A pair of these carries the moving column of a robot's lift from rails that lie behind sheet covers, so 400 are needed a year. Measured from the ball blocks' faces and its own lower end, each mates with two blocks, 44 mm wide, with M5 threads on 32 x 36 mm centred at heights of 40 and 120 mm; with the column's back, 69.5 mm in front, through an upright slot 20 mm wide; and with a bridge 33.5 mm in front and 85 mm up, which drives it with up to 2,000 N. At the bottom of the stroke a 16 mm bumper meets its lower end 9.5 mm in front of the blocks, above a floor 10 mm lower with cables up to 11 mm thick, and one of the pair also leads three cable lanes through the slot in a cleat 44 mm high and 12 mm deep, and holds a drag chain's plate and a flag for the limit sensors, which two M3 screws fix to the base's front, 18 mm beside the web's middle, 75 and 85 mm up.

The slot sets the shape: a T, with a wide base on the blocks and a thin web that passes between the covers. The web is 16 mm thick, which leaves 2 mm on each side. The base is 46 mm wide and 12 mm thick, and sinks the heads of eight M5 screws by 5.2 mm.

I mill it from a block of 6061-T6, from two sides, so no joint lies between blocks and column. The web's front end has four M6 threads for the column, and two 9 mm holes take the bridge's screws.

In the base's side, 80 mm up, the tip of a drag chain's screw needs a relief. A 4.5 mm hole would leave a wall of only 0.25 mm to the face on the blocks, which would tear in milling. So the relief runs out through that face, as a notch 4.5 mm high and 2 mm deep; it reaches 1 mm behind the end cap of each block, but the caps stand 0.5 mm clear of the slider, so the blocks lose no seat.

The cables share the slot. A groove 12 mm deep takes the cleat flush with the web, and the 4 mm left behind it holds the cleat's M3 threads. Under the web, 7 mm are cut away over the cables on the floor. Both cuts stop 19.5 mm from the blocks, as the bumper reaches out to 17.5 mm and needs a full face.

Only one of the pair leads cables, but both are made alike, so one set of programs serves all 400.

The model, in build123d:

```python
"""Slider. Rides on two ball blocks and carries the moving column through a slot between the covers."""

from build123d import *

BACK_T = 12
SHEET = 1.5
RAISED = 295
BLOCK_H = 30
BLOCK_W = 44
BLOCK_HOLES = (32, 36)
SLIDER_H, BLOCK_ZS = 160, (40, 120)
BUMPER_H = 10
FIXED_Z = 13
FIXED_RAIL = (-10.5, 150)
SLIDER_BASE, SLIDER_WEB, SLIDER_HEEL, SLIDER_GROOVE = 12, 16, -19.5, (7, 52)
BRIDGE_X = (-86, -62)
MOVING_X = -110
LANE = 11
BRACKET_SHEET = 3
SADDLE_BASE = 3
CLEAT_W = 44
CLEAT_H = 12
CHAIN_H = 19
CHAIN_PITCH = 26
CHAIN_FLOOR = 3
CHAIN_END_HOLES = -12
LOWER_CHAIN_AT = (-34, 35.2, 60)
LOWER_CHAIN_END = 337
FLAG_L = 34
LOWER_FLAG_Z = 63
METRIC = {2: (0.4, 2.4, 4.4, 3.8, None, 1.5), 2.5: (0.45, 2.9, 5.5, 4.5, None, 2), 3: (0.5, 3.4, 6, 5.5, (5.7, 1.65), 2.5), 4: (0.7, 4.5, 8, 7, (7.6, 2.2), 3),
          5: (0.8, 5.5, 10, 8.5, (9.5, 2.75), 4), 6: (1, 6.6, 11, 10, (10.5, 3.3), 5), 8: (1.25, 9, 15, 13, (14, 4.4), 6)}
X, Y, Z = Vector(1, 0, 0), Vector(0, 1, 0), Vector(0, 0, 1)
CUT = Mode.SUBTRACT
SIDES = (-1, 1)


class Screws:
    """Like screws that enter at points along way; heads lie sink deep, and the thread begins grip behind the entry."""
    def __init__(self, kind, d, length, way, points, grip=0, sink=0):
        self.kind, self.d, self.length, self.way = kind, d, length, way
        self.points, self.grip, self.sink = points, grip, sink

    @property
    def name(self):
        return "Jack post" if self.kind == "Jack" else f"{self.kind} screw M{self.d}x{self.length}"

    def entries(self, at=Pos()):
        return [at * Plane(point, z_dir=-self.way).location for point in self.points]


def about(middle, size):
    return middle - size / 2, middle + size / 2


def pairs(places, z):
    """Places on both sides of y = 0."""
    return sorted({(x, side * y, z) for x, y in places for side in SIDES})


def facing(point, out, along):
    """A place on a face: z points out of it, x along it."""
    return Plane(point, x_dir=along, z_dir=out).location


def lanes(x, y, z, pitch=LANE):
    return [(x + k * pitch, y, z) for k in (-1, 0, 1)]


def saddles(out, points, length=8):
    """The screws of tie saddles that stand at points of a face."""
    return Screws("Countersunk", 3, length, -out, [tuple(Vector(point) + out * SADDLE_BASE) for point in points], SADDLE_BASE)


SLIDER_Z = FIXED_Z + BUMPER_H + RAISED
SLIDER_X = FIXED_RAIL[0] - BLOCK_H
CHAIN_PLATE = Pos(LOWER_CHAIN_AT[0] - SLIDER_X, -BLOCK_W / 2 - 1 - BRACKET_SHEET, 0)  # on the one of the pair that leads the cables
PLATE_CHAIN_END = Pos(0, 0, FIXED_Z + LOWER_CHAIN_AT[2] + LOWER_CHAIN_END - SLIDER_Z)
SLIDER_CLEAT = facing((MOVING_X - SLIDER_X + 8, CLEAT_H - SLIDER_WEB / 2, SLIDER_GROOVE[0] + CLEAT_W / 2), -Y, -X)
BLOCK_PLACES = [(y, middle + z) for middle in BLOCK_ZS for y in about(0, BLOCK_HOLES[0]) for z in about(0, BLOCK_HOLES[1])]
SLIDER_SCREWS = Screws("High-tensile", 5, 12, X, [(-SLIDER_BASE, y, z) for y, z in BLOCK_PLACES], SLIDER_BASE, 5.2)
BRIDGE_SCREWS = {side: Screws("Cap", 8, 30, -side * Y, [(sum(BRIDGE_X) / 2, side * (FIXED_RAIL[1] + SLIDER_WEB / 2), z) for z in (75, 95)], SLIDER_WEB) for side in SIDES}
COLUMN_SCREWS = Screws("Cap", 6, 20, X, [(MOVING_X - BACK_T - SLIDER_X, 0, z) for z in (60, 90, 120, 150)], BACK_T, 6.5)
CHAIN_SCREWS = Screws("Countersunk", 4, 8, Y, [(x, CHAIN_H / 2 - CHAIN_FLOOR, CHAIN_PITCH / 2) for x in (-9, 9)], CHAIN_FLOOR)
CHAIN_END_SCREWS = Screws("Countersunk", 4, 6, Y, [(x, -CHAIN_FLOOR, CHAIN_END_HOLES) for x, _, _ in CHAIN_SCREWS.points], CHAIN_FLOOR)
CHAIN_PLATE_SCREWS = Screws("Countersunk", 4, 10, Y, [(SLIDER_X - SLIDER_BASE / 2 - LOWER_CHAIN_AT[0], 0, z) for z in (70, 90)], BRACKET_SHEET)
CLEAT_SCREWS = Screws("Countersunk", 3, 16, -Z, pairs([(0, 18)], CLEAT_H), CLEAT_H)
PLATE_SADDLES = saddles(-Y, lanes(0, 0, 50), 6)
LOWER_FLAG_SCREWS = Screws("Button", 3, 6, X, [(-SLIDER_BASE - SHEET, 18, z) for z in about(LOWER_FLAG_Z + FLAG_L / 2, 10)], SHEET)


def block(x, y, z, mode=Mode.ADD, corner=0, along=Axis.Z):
    """A block over three spans, its edges along one axis rounded."""
    solid = Solid.make_box(*(max(s) - min(s) for s in (x, y, z)), Plane((min(x), min(y), min(z))))
    add(solid.fillet(corner, solid.edges().filter_by(along)) if corner else solid, mode=mode)


def rod(d, start, way, length, mode=Mode.ADD):
    add(Solid.make_cylinder(d / 2, length, Plane(start, z_dir=way)), mode=mode)


def drill(profile, places):
    """Holes of one profile (radius, depth) at places."""
    points = [(0, 0, -profile[0][1]), *((r, 0, -depth) for r, depth in profile), (0, 0, -profile[-1][1])]
    tool = Solid.revolve(Face(Wire.make_polygon(points)), 360, Axis.Z)
    add([tool.moved(place) for place in places], mode=CUT)


def clear(screws, *places):
    """Clearance holes, with their counterbores or countersinks."""
    r, bore, head = METRIC[screws.d][1] / 2, METRIC[screws.d][2] / 2, 1.12 * screws.d + screws.sink
    mouth = [(head, 0), (r, head - r)] if screws.kind == "Countersunk" else [(bore, 0), (bore, screws.sink), (r, screws.sink)] if screws.sink else [(r, 0)]
    drill([*mouth, (r, screws.grip)], [entry for at in places or [Pos()] for entry in screws.entries(at)])


def tap(screws, *places, through=0):
    """Tapped holes: through a wall of that thickness, or blind, the thread past the screw's tip and the core hole past the thread."""
    r, pitch = screws.d / 2, METRIC[screws.d][0]
    end = screws.sink + screws.length + 1.5 * pitch
    bottom = [(r, screws.grip + through)] if through else [(r, end), (r - pitch / 2, end), (r - pitch / 2, end + 2 * pitch)]
    drill([(r, screws.grip), *bottom], [entry for at in places or [Pos()] for entry in screws.entries(at)])


with BuildPart() as slider:
    end = MOVING_X - SLIDER_X
    block((-SLIDER_BASE, 0), about(0, BLOCK_W + 2), (0, SLIDER_H))
    block((end, 0), about(0, SLIDER_WEB), (0, SLIDER_H))
    block((end - 10, SLIDER_HEEL), about(0, SLIDER_WEB), (-10, SLIDER_GROOVE[0]), CUT, 6, Axis.Y)  # clears the cables on the floor
    block((end - 10, SLIDER_HEEL), (-SLIDER_WEB, CLEAT_H - SLIDER_WEB / 2), (-10, SLIDER_GROOVE[1]), CUT, 6, Axis.Y)  # takes them through the slot
    tap(CLEAT_SCREWS, SLIDER_CLEAT, through=SLIDER_WEB - CLEAT_H)
    tap(CHAIN_PLATE_SCREWS, CHAIN_PLATE)
    rod(METRIC[PLATE_SADDLES.d][1], (CHAIN_PLATE * Pos(PLATE_SADDLES.points[0])).position, Y, PLATE_SADDLES.length + 2, CUT)  # clears a screw's tip
    at, high = (CHAIN_PLATE * PLATE_CHAIN_END * Pos(CHAIN_END_SCREWS.points[0])).position, METRIC[CHAIN_END_SCREWS.d][1]
    block((at.X - high / 2, 5), (at.Y, at.Y + CHAIN_END_SCREWS.length + 2), about(at.Z, high), CUT, 2, Axis.Y)  # clears another, and runs out through the face on the blocks
    tap(LOWER_FLAG_SCREWS)
    clear(SLIDER_SCREWS)
    clear(BRIDGE_SCREWS[1], Pos(-SLIDER_X, -FIXED_RAIL[1]))
    tap(COLUMN_SCREWS)

result = slider.part
```
